Eight suction cups on a robot tool share one vacuum supply at -60 kPa. This piece joins them.

- It sits on a frame bar 25 mm wide and 180 mm long, with a slot along its top. The slot holds a nut with two M5 threads, 13 mm apart.
- Six cup tubes arrive on M5 nipples with 8 mm hexagons and 4 mm studs: four from the left, two from the right.
- The other two cups share a plug-in Y, held by an M5 elbow. The supply tube, 4 mm in bore, comes to a second such elbow. Both elbows must be able to swivel above the piece.
- A gripper's air fitting hangs 20 mm above the bar.
- The fixing screws must be reachable from above with the nipples in place.
- The tool is built 250 times a year.

At 250 a year a drilled block needs no more tooling than a drill jig, so I saw it from 18 mm square 6061 bar and mill, drill and tap it. At 18 mm it stays under the gripper's fitting.

The block is 93 mm long. One gallery of 8.5 mm runs along it from the rear, and an M10 screw plugs the mouth. Its 57 mm² is more than four times the supply tube's 12.6 mm², so the gallery does not throttle the flow.

All eight ports are M5, bored 6.5 mm deep. The gallery's wall is 4.75 mm thick, so each port breaks into it and a 4 mm stud still finds its thread. Four ports are on the left, two on the right and two on top for the elbows. Neighbours on one side are at least 11 mm apart, which clears 8 mm hexagons.

A lug 26 mm long and 5 mm thick extends in front with two 5.5 mm holes, so the screws stand clear of the nipples.

CAD program (build123d, mm):

```python
"""Manifold. Joins the eight cups to one vacuum line, under a gripper's air fitting"""

from math import radians, tan
from build123d import *

PITCH = {4: 0.7, 5: 0.8, 6: 1.0, 10: 1.5}
CLEAR = {4: 4.5, 5: 5.5}
PORT = 5  # all air and vacuum ports are M5 to ISO 16030, for studs 4 long
PORT_TAP = 6.5
PAIR = 13  # between the two fixing screws
MANIFOLD_W = 18
MANIFOLD_L = 93
MANIFOLD_LUG_L = 26
MANIFOLD_LUG_T = 5
GALLERY_END = 6
GALLERY_TAP = 12.5
GALLERY_PLUG_M = 10
LEFT_PORTS, RIGHT_PORTS, TOP_PORTS = (7, 18, 29, 51), (45, 56), (9, 76)


def half_section(points):
    """A turned piece's outline (radius, z), in the XZ plane."""
    return Plane.XZ * Face(Wire.make_polygon([(r, z, 0) for r, z in points]))


def blind(d, thread, depth, z=0, way=-1):
    """Outline of a blind tapped hole, from the drill's point out to its mouth at z."""
    core = (d - PITCH[d]) / 2
    return [(0, z + way * (depth + core * tan(radians(31)))), (core, z + way * depth), (core, z + way * thread),
            (d / 2, z + way * thread), (d / 2, z)]


SIDE_PORTS = [Plane((way * MANIFOLD_W / 2, y, MANIFOLD_W / 2), x_dir=(0, 1, 0), z_dir=(way, 0, 0)).location
              for way, row in ((-1, LEFT_PORTS), (1, RIGHT_PORTS)) for y in row]
UPPER_PORTS = [Pos(0, y, MANIFOLD_W) for y in TOP_PORTS]
GALLERY_MOUTH = Plane((0, MANIFOLD_L, MANIFOLD_W / 2), z_dir=(0, 1, 0)).location
MANIFOLD_SCREWS = [(0, (way * PAIR - MANIFOLD_LUG_L) / 2, MANIFOLD_LUG_T) for way in (-1, 1)]
GALLERY_DEPTH = MANIFOLD_L - GALLERY_END

with BuildPart() as block:
    Box(MANIFOLD_W, MANIFOLD_L, MANIFOLD_W, align=(Align.CENTER, Align.MIN, Align.MIN))
    Box(MANIFOLD_W, MANIFOLD_LUG_L, MANIFOLD_LUG_T, align=(Align.CENTER, Align.MAX, Align.MIN))
    with Locations(*MANIFOLD_SCREWS):
        Hole(CLEAR[5] / 2, MANIFOLD_LUG_T)
    gallery = blind(GALLERY_PLUG_M, GALLERY_TAP, GALLERY_DEPTH)
    revolve(GALLERY_MOUTH * half_section([*gallery, (0, 0)]), Axis(GALLERY_MOUTH), mode=Mode.SUBTRACT)
    with Locations(*SIDE_PORTS, *UPPER_PORTS):
        Hole(PORT / 2, PORT_TAP)

result = block.part
```
